A lip seal round the camera's rotating spindle is pressed into its housing from the front. Gas at 0.5 bar behind it tries to push it out again. We need something to hold it in, and to keep coarse grit off its lip. 120 a year, one per crawler.

Datum: the housing's front face, which is flush with the seal. The spindle is 36 mm across, the seal's bore 42 mm and the housing 52 mm. The housing has four M2 threads on a 46.5 mm circle, at 45 degrees. The camera's fork turns past 2.5 mm in front of the datum, and nothing may touch it or the spindle. Sewage gets everywhere here.

The gas pushes on the ring between 36 and 42 mm with 0.05 × 368 mm² = 18 N, so strength is no issue and a flat ring will do. Space in front is what counts: at 1.5 mm thick it leaves 1 mm to the turning fork.

Screw heads must not stand out into that gap, so the four M2 screws are countersunk. Their cones are about 1 mm deep, which still leaves metal under them.

The ring is 52 mm outside, flush with the housing. Inside it is 37 mm, so it covers 2.5 mm of the seal's rim all round and leaves a gap of 0.5 mm to the spindle, which keeps coarse grit out.

It is cut by laser from 316 stainless sheet, and the holes are drilled and countersunk in a jig.

The model, in CadQuery:

```python
"""Seal retainer."""

import cadquery as cq

CLEAR = {2: 2.4, 2.5: 2.9, 3: 3.4, 4: 4.5, 5: 5.5, 6: 6.6, 8: 9}  # ISO 273 medium
SUNK_HEAD = 2.24  # ISO 10642: head over thread diameter
NECK_D = 54
SPINDLE_D = 36
RETAINER_T, RETAINER_SCREWS = 1.5, (46.5, 4, 45)

pcd, count, start = RETAINER_SCREWS

# holds the spindle's seal in against the gas, and keeps grit off its lip
retainer = (
    cq.Workplane("XY")
    .circle(NECK_D / 2 - 1)
    .circle(SPINDLE_D / 2 + 0.5)
    .extrude(RETAINER_T)
    .faces(">Z")
    .workplane(origin=(0, 0, RETAINER_T))
    .polarArray(pcd / 2, start, 360, count)
    .cskHole(CLEAR[2], SUNK_HEAD * 2, 90)
)

result = retainer
```
